Neighbouring cup tubes in an egg lifter are tied by links, in pairs: one above the tubes and the same part upside down below. When one tube moves back 24 mm, the links draw the two together. 32,000 links a year.

Measure from a tube's axis. Pegs stand 47 mm apart on seats 9.5 mm out. Each peg is 7 mm across for 2.4 mm, then 4.8 mm for 2.4 mm. Two links share a peg, one on each step, and swing 31°. Only the pegs of the two outermost tubes carry a single link.

A 3 mm steel post joins the pair midway. The inner faces of its two end heads, 6 mm across, are 14.85 mm from the axis on each side. Under one head is a 3 mm square neck, 2.5 long, which the link must keep from turning.

Fixed rails stand 6.5 mm to the side of the peg line. One row's end may hang on a pair: 7 N vertically. Wet use, 5 to 50 °C.

Because two links share every peg but those of the outermost tubes, I give this one a low eye at one end and a high eye at the other, 2.4 mm up. One shape then makes the whole chain. The eyes are 2.2 mm thick, which leaves 0.2 mm between neighbours, and are bored 7.25 and 5.05 mm for free turning.

Polycarbonate is tough in thin sections, and this quantity suits a plain two-plate mould. But the sides below the ribs are drawn straight for 4.6 mm and would scuff as they leave it. They must get 1° of draft too, narrowing from the foot of the ribs toward the tube, which takes only 0.08 mm off each side. The width is 11 mm, so the rails are cleared by 1 mm.

Two side ribs, 1.6 mm thick, stiffen the link against the 7 N. They arch up to 10 mm midway, with a channel between them.

The boss in the channel is 5.2 mm high and so leaves 0.15 mm under the post's head. Its 3.3 mm square pocket holds the neck. A short guide below lengthens the post's 3.2 mm hole, and a countersink helps the post in.

The model, in build123d:

```python
"""Row link. The wide eye lies on the tube, the narrow eye one step higher, over the wide eye of the next link.

z = 0 is the peg's seat, 9.5 mm from the tube's axis, and z points away from the tube; x = 0 is the middle of the wide eye.
"""

from math import radians, tan
from build123d import *

DRAFT = 1  # degrees, on the arched ribs and the channel; the sides below the ribs are straight
ROW_PITCH = 47
PEG_LOW_D = 7
PEG_HIGH_D = 4.8
PEG_STEP = 2.4
PEG_LEAD = 0.4
LINK_W = 11
LINK_EYE_H = 2.2
LINK_RIB, LINK_ARCH, LINK_ARCH_END = 1.6, 10, 7
LINK_BOSS_D, LINK_BOSS_H, LINK_GUIDE_D, LINK_GUIDE_H = 8.6, 5.2, 6, 1.5
EYE_PLAY = 0.25
TIE_HOLE = 3.2


def lean(length, angle=DRAFT):
    """What a drafted face gains over its length."""
    return length * tan(radians(angle))


def outline(points, plane=Plane.XZ, rounded=(), radius=0.5):
    """A closed sketch through the points, with the corners at the points in rounded filleted."""
    with BuildSketch(plane) as sketch:
        with BuildLine():
            Polyline(*points, close=True)
        make_face()
        if rounded:
            fillet([v for v in sketch.vertices() if any(abs(v.X - a) + abs(v.Y - b) < 1e-4 for a, b in rounded)], radius)
    return sketch.sketch


def discs(diameter, places, plane=Plane.XY, z=0):
    """A sketch of equal circles."""
    with BuildSketch(plane.offset(z)) as sketch:
        with Locations(*places):
            Circle(diameter / 2)
    return sketch.sketch


middle, span = ROW_PITCH / 2, ROW_PITCH - 2 * LINK_ARCH_END
top = PEG_STEP + LINK_EYE_H
with BuildPart() as link:
    with BuildSketch(Plane.XY):
        with Locations((middle, 0)):
            SlotCenterToCenter(ROW_PITCH, LINK_W)
    extrude(amount=top)
    with BuildSketch(Plane.XY.offset(LINK_EYE_H)):
        with Locations((LINK_ARCH_END, 0)):
            Rectangle(2 * LINK_W, 2 * LINK_W, align=(Align.MAX, Align.CENTER))
    extrude(amount=top, mode=Mode.SUBTRACT)
    with BuildSketch():
        with Locations((ROW_PITCH - LINK_ARCH_END, 0)):
            Rectangle(2 * LINK_W, 2 * LINK_W, align=(Align.MIN, Align.CENTER))
    extrude(amount=PEG_STEP, mode=Mode.SUBTRACT)
    # a channel between two arched ribs
    with BuildPart(mode=Mode.PRIVATE) as arch:
        with BuildSketch(Plane.XZ):
            with BuildLine():
                ThreePointArc((LINK_ARCH_END, top), (middle, LINK_ARCH), (LINK_ARCH_END + span, top))
                Line((LINK_ARCH_END + span, top), (LINK_ARCH_END, top))
            make_face()
        extrude(amount=LINK_W, both=True)
        side = LINK_W / 2
        extrude(outline([(-side, top), (side, top), (side - lean(LINK_ARCH), top + LINK_ARCH), (lean(LINK_ARCH) - side, top + LINK_ARCH)], Plane.YZ), ROW_PITCH, both=True, mode=Mode.INTERSECT)
    add(arch.part)
    with BuildSketch(Plane.XY.offset(PEG_STEP)):
        with Locations((middle, 0)):
            RectangleRounded(span - 4.5, LINK_W - 2 * LINK_RIB, 1)
    extrude(amount=LINK_ARCH, taper=-DRAFT, mode=Mode.SUBTRACT)
    # bosses for the tie post, with a square pocket for its neck
    tie = [(middle, 0)]
    extrude(discs(LINK_BOSS_D, tie, z=PEG_STEP), LINK_BOSS_H - PEG_STEP)
    extrude(discs(LINK_GUIDE_D, tie), -LINK_GUIDE_H, taper=2 * DRAFT)
    for diameter, x in ((PEG_LOW_D + EYE_PLAY, 0), (PEG_HIGH_D + EYE_PLAY, ROW_PITCH)):
        extrude(discs(diameter, [(x, 0)]), LINK_ARCH, mode=Mode.SUBTRACT)
    extrude(discs(TIE_HOLE, tie, z=PEG_STEP), -PEG_STEP - LINK_GUIDE_H, mode=Mode.SUBTRACT)
    extrude(discs(TIE_HOLE + 2 * PEG_LEAD, tie, z=-LINK_GUIDE_H), PEG_LEAD, taper=45, mode=Mode.SUBTRACT)
    with BuildSketch(Plane.XY.offset(PEG_STEP)):
        with Locations(*tie):
            RectangleRounded(TIE_HOLE + 0.1, TIE_HOLE + 0.1, 0.3)
    extrude(amount=LINK_ARCH, mode=Mode.SUBTRACT)

result = link.part
```
